- Hatch on top of a camera aeroplane's pod, through which two battery packs are changed. It comes off by hand without tools, many times a day, outdoors.
- Datum, mm: x from the centre plane, y aft from the nose, z up from the belly.
- Opening: flat sill at z 229, y 80–242. The front face is upright; the rear face leans 10° aft towards the top.
- The pod's skin runs on over it: crown z about 245 at y 80, 263 at y 150, 272 at y 238; half width at the sill about 56 at y 150, 65 at y 238.
- Below: packs up to z 226; their leads loop up to z 243 near y 181, within x ±23.
- Two magnets Ø6 × 3 lie flush in the sill at x ±42, y 230.
- A tongue 20 × 34 × 2 is glued under the front, y 70–104, and hooks under the pod's rim.
- 3,000 a year.

The front hooks in by the tongue, so only the rear needs holding down. Two magnets in the canopy's underside meet those in the sill.

Moulded foam gives the curved skin at little mass, and black beads set the hatch off from a white pod. The tool parts at the sill and up the raked rear face. That rake also lets the rear swing up without catching.

Inside, the canopy is hollow from y 106 to 216 with a 7.5 mm wall. This clears the looped leads. Both ends stay solid, about 25 mm long, to give glue area for the tongue and depth for the magnets.

A finger notch in each side, 18 mm wide and 16 mm high, sits next to a magnet, where the pull is needed. It reaches in to x 50 and leaves 5 mm of foam beside the magnet. The gap to the pod is 0.4 mm at front and rear.

The model, in CadQuery:

```python
"""Canopy."""

import math
import cadquery as cq

GLUE = 0.1  # bond line round what is let into foam
SEAM = 0.4  # gap round doors, lids and the canopy
DOME_Y = 52
DOME_Z = 170
DOME_R = 49
DOME_LEAN = 15
UPPER_BAY = [
    (DOME_Y, DOME_R, DOME_Z - DOME_R, DOME_Z + DOME_R, DOME_Z, 2, 2, DOME_LEAN),
    (84, 55, 124, 244, 180, 2.1, 2, 9),
    (150, 63, 130, 263, 192, 2.2, 2.1, 1),
    (238, 68, 135, 272, 200, 2.4, 2.2, 0),
    (318, 69, 140, 272, 205, 2.8, 2.3, 0),
    (438, 69, 150, 270, 210, 3, 2.3, 0),
    (505, 58, 170, 265, 220, 3, 2.4, 0),
    (545, 41, 187, 262, 226, 3, 2.8, 0),
    (561, 32, 194, 259, 228, 3, 3, 0),
]
POD_WALL = 7.5
UPPER_ROOM_END = 548
CANOPY_FRONT, CANOPY_REAR, SILL_Z, CANOPY_RAKE = 80, 242, 229, 10
FINGER_NOTCH = (229, 50, 18, 16)  # in each side of the canopy: y, floor, length, height
CANOPY_MAGNET_X = 42
CANOPY_MAGNET_Y = CANOPY_REAR - 12
MAGNET_D, MAGNET_T = 6, 3


def arc_points(half, high, power):
    """Thirteen evenly spaced points on half a superellipse."""
    turns = [k * math.pi / 400 for k in range(401)]
    fine = [cq.Vector(half * math.copysign(abs(math.cos(t)) ** (2 / power), math.cos(t)), high * abs(math.sin(t)) ** (2 / power) * (0 < k < 400)) for k, t in enumerate(turns)]
    run = [0]
    for a, b in zip(fine, fine[1:]):
        run.append(run[-1] + (b - a).Length)
    points = [fine[0]]
    for k in range(1, 12):
        s = run[-1] * k / 12
        i = sum(r <= s for r in run) - 1
        points.append(fine[i] + (fine[i + 1] - fine[i]) * ((s - run[i]) / (run[i + 1] - run[i])))
    return [*points, fine[-1]], run[-1] / 12


def section(y, half, z0, z1, mid, above, below, lean):
    plane = cq.Plane(origin=(0, y, mid), xDir=(1, 0, 0), normal=(0, -math.cos(math.radians(lean)), -math.sin(math.radians(lean))))
    edges = []
    for high, power in ((z1 - mid, above), (z0 - mid, below)):
        points, step = arc_points(half, high, power)
        ways = [cq.Vector(0, math.copysign(step, way * high), 0) for way in (1, -1)]
        edges.append(cq.Edge.makeSpline(points, tangents=ways, parameters=list(range(13)), scale=False))
    return cq.Wire.assembleEdges(edges).moved(cq.Location(plane))


def even(rows, count):
    """Rows at even steps, on curves that pass through the given ones and never overshoot them."""
    steps = [math.hypot(b[0] - a[0], max(abs(v - u) for u, v in zip(a[1:4], b[1:4]))) for a, b in zip(rows, rows[1:])]
    rates = [[(v - u) / h for u, v in zip(a, b)] for a, b, h in zip(rows, rows[1:], steps)]
    slopes = [rates[0], *([2 * p * q / (p + q) if p * q > 0 else 0 for p, q in zip(a, b)] for a, b in zip(rates, rates[1:])), rates[-1]]
    out = []
    for i in range(count):
        s, k = i * sum(steps) / (count - 1), 0
        while k < len(steps) - 1 and s > steps[k]:
            s, k = s - steps[k], k + 1
        t, h = s / steps[k], steps[k]
        out.append([(1 + 2 * t) * (1 - t) ** 2 * a + t * (1 - t) ** 2 * h * p + t * t * (3 - 2 * t) * b + t * t * (t - 1) * h * q for a, b, p, q in zip(rows[k], rows[k + 1], slopes[k], slopes[k + 1])])
    return out


def row_at(rows, y):
    fine = even(rows, 200)
    k = min(max(sum(r[0] <= y for r in fine), 1), len(fine) - 1)
    t = (y - fine[k - 1][0]) / (fine[k][0] - fine[k - 1][0])
    return [a + t * (b - a) for a, b in zip(fine[k - 1], fine[k])]


def inset(rows, stations, thickness=POD_WALL):
    """The rows of the room inside a wall."""
    out = []
    for y in stations:
        row, ahead, behind = (row_at(rows, y + step) for step in (0, -1, 1))
        wall = [thickness * math.hypot(1, (behind[i] - ahead[i]) / 2) for i in (1, 2, 3)]
        out.append((y, row[1] - wall[0], row[2] + wall[1], row[3] - wall[2], *row[4:]))
    return out


def body(rows, count):
    return cq.Workplane(obj=cq.Solid.makeLoft([section(*row) for row in even(rows, count)]))


def canopy_profile(gap=0):
    return [(CANOPY_FRONT + gap, SILL_Z), (CANOPY_REAR - gap, SILL_Z), (CANOPY_REAR - gap + 60 * math.tan(math.radians(CANOPY_RAKE)), SILL_Z + 60), (CANOPY_FRONT + gap, SILL_Z + 60)]


def upper_room():
    mouth = DOME_R - POD_WALL
    return body([(DOME_Y - 2.6, mouth, DOME_Z - mouth, DOME_Z + mouth, DOME_Z, 2, 2, DOME_LEAN), *inset(UPPER_BAY, [*(row[0] for row in UPPER_BAY[1:-2]), UPPER_ROOM_END])], 16)


def finger_notch(side):
    """A notch for a finger, standing on the sill."""
    y, floor, wide, high = FINGER_NOTCH
    return (
        cq.Workplane("YZ", origin=(side * floor, y, SILL_Z))
        .moveTo(wide / 2, high - wide / 2)
        .threePointArc((0, high), (-wide / 2, high - wide / 2))
        .lineTo(-wide / 2 - 0.6, -1)
        .lineTo(wide / 2 + 0.6, -1)
        .close()
        .extrude(side * 40)
    )


canopy_outside = (
    cq.Workplane("YZ")
    .polyline(canopy_profile(SEAM))
    .close()
    .extrude(90, both=True)
    .intersect(body(UPPER_BAY, 24))
)

room_front, room_rear = CANOPY_FRONT + 26, CANOPY_MAGNET_Y - 14
canopy_inside = (
    cq.Workplane("XY", origin=(0, room_front, SILL_Z - 2))
    .box(180, room_rear - room_front, 290 - (SILL_Z - 2), centered=(True, False, False))
    .intersect(upper_room())
)

magnets = (
    cq.Workplane("XY", origin=(0, CANOPY_MAGNET_Y, SILL_Z))
    .pushPoints([(-CANOPY_MAGNET_X, 0), (CANOPY_MAGNET_X, 0)])
    .circle(MAGNET_D / 2 + GLUE / 2)
    .extrude(MAGNET_T, both=True)
)

result = (
    canopy_outside
    .cut(canopy_inside)
    .cut(magnets)
    .cut(finger_notch(1))
    .cut(finger_notch(-1))
)
```
